This panel closes the back of a dispenser's cabinet and carries its outside connections. x is from the centreline, z from the bench. The cabinet is 420 wide, from z 15 to 145.

Flanges inside the cabinet hold M4 nuts at x ±199, z 34 and 126; x ±95, z 134; and x -60 and 100, z 26. A column foot outside covers x -203 to -118, z 49 to 110. Its four M6 bolts, at x -147 and -127, z 65 and 100, pass through into a post inside and clamp the panel between. An air filter's bracket, about 0.7 kg with its load, needs M4 threads at x -5 and 21, z 98.

Find room for a mains inlet (27.5 x 31.5), a 16 mm pedal socket, a 12 mm cable gland, and tube unions: one M16, four M14, four M12. A 150 W supply inside needs air. The panel must be earthed. Make 200 a year.

All the flanges are on the neighbours, so this can be a flat piece: 1.5 mm DC01, laser-cut and powder coated, with no bends. One cut makes every opening, and a changed fitting costs only a changed file.

The column's load passes straight through the sheet in compression between foot and post, so thickness isn't set by bending there. The M6 holes are 7 mm and the M4 holes 5 mm, which lets the panel settle on its flanges. The filter bracket gets clinch nuts.

I put the mains inlet high, at x 165, z 100. The tube unions sit lower, at z 50 to 76, so oil or water from a loose tube runs down away from it. Nine slots of 3 x 36 mm beside the inlet let warm air out. A 4 mm hole under the inlet takes the earth stud, with the paint masked round it. The panel stops 1 mm below the deck's top, with 2 mm corners.

The model, in FreeCAD:

```python
"""Rear panel, drawn flat: y is the height above the bench (the brief's z), and z runs inward from the outer face."""

import FreeCAD as App
import Part
from FreeCAD import Vector

SIDES = (-1, 1)
CLEARANCE = {3: 3.4, 4: 4.5, 5: 5.5, 6: 6.6, 8: 9}
CLINCH_HOLE = {3: 4.2, 4: 5.4, 6: 8.7}
BOX_W = 420
BOX_H = 130
FOOT_H = 15
SHEET = 1.5
HALF_W = BOX_W / 2
DECK_Z = FOOT_H + BOX_H
FLANGE_SCREW = 11  # from the outside of the bend
REAR_TOP_Z, REAR_CORNER_R = DECK_Z - 1, 2
COLUMN_X = -170
COLUMN_FOOT_Z = 49
FOOT_BOLT_X, FOOT_BOLT_Z = (23, 43), (16, 51)
AIR_UNIT_AT = (8, 572, 164)
BRACKET_SCREWS = [(13 * i, -66) for i in SIDES]
REAR_SIDE_SCREWS = [(i * (HALF_W - FLANGE_SCREW), z) for i in SIDES for z in (34, 126)]
REAR_TOP_SCREWS = [(95 * i, DECK_Z - FLANGE_SCREW) for i in SIDES]
REAR_PAN_SCREWS = [(x, FOOT_H + FLANGE_SCREW) for x in (-60, 100)]
BRACKET_NUTS = [(AIR_UNIT_AT[0] + x, AIR_UNIT_AT[2] + z) for x, z in BRACKET_SCREWS]
INLET_AT, INLET_CUTOUT = (165, 100), (27.5, 31.5)  # IEC 60320 C14 with fuse drawer
PEDAL_AT, GLAND_AT, REAR_EARTH_AT = (-40, 52), (-88, 100), (165, 62)
BULKHEAD_THREAD = {4: 12, 6: 14, 8: 16}
SUPPLY_BULKHEAD = (-73, 50)
BARREL_BULKHEADS = [(x, 52) for x in (14, 40)]  # dry air in, and out to the barrel
EXHAUST_BULKHEADS = [(45 * i, 76) for i in SIDES]
PILOT_BULKHEADS = [(x, 52) for x in (64, 84, 104, 124)]
REAR_VENTS, VENT = [(x, 100) for x in range(70, 135, 8)], (3, 36)
REAR_HOLES = [*[(*at, CLEARANCE[4] + 0.5) for at in REAR_SIDE_SCREWS + REAR_TOP_SCREWS + REAR_PAN_SCREWS],
              *[(COLUMN_X + x, COLUMN_FOOT_Z + z, CLEARANCE[6] + 0.4) for x in FOOT_BOLT_X for z in FOOT_BOLT_Z],
              *[(*at, CLINCH_HOLE[4]) for at in BRACKET_NUTS], (*PEDAL_AT, 16.3), (*GLAND_AT, 12.3), (*REAR_EARTH_AT, 4),
              (*SUPPLY_BULKHEAD, BULKHEAD_THREAD[8] + 0.3), *[(*at, BULKHEAD_THREAD[6] + 0.3) for at in BARREL_BULKHEADS + EXHAUST_BULKHEADS],
              *[(*at, BULKHEAD_THREAD[4] + 0.3) for at in PILOT_BULKHEADS]]


def slab(w, h, z0, z1, r=0, at=(0, 0)):
    """Rectangle w x h with corner radius r, centred on at, from z0 to z1."""
    box = Part.makeBox(w, h, z1 - z0, Vector(at[0] - w / 2, at[1] - h / 2, z0))
    if r:
        box = box.makeFillet(r, [e for e in box.Edges if e.BoundBox.ZLength > (z1 - z0) / 2])
    return box


def pierce(sheet, holes, z0, z1):
    """Round holes (x, y, diameter) through a sheet."""
    return sheet.cut([Part.makeCylinder(d / 2, z1 - z0, Vector(x, y, z0)) for x, y, d in holes])


panel = slab(BOX_W, REAR_TOP_Z - FOOT_H, 0, SHEET, REAR_CORNER_R, (0, (REAR_TOP_Z + FOOT_H) / 2))
panel = pierce(panel, REAR_HOLES, 0, SHEET)
panel = panel.cut(slab(*INLET_CUTOUT, 0, SHEET, 0, INLET_AT))
panel = panel.cut([slab(*VENT, 0, SHEET, 1, at) for at in REAR_VENTS])

result = panel
Part.show(result)
```
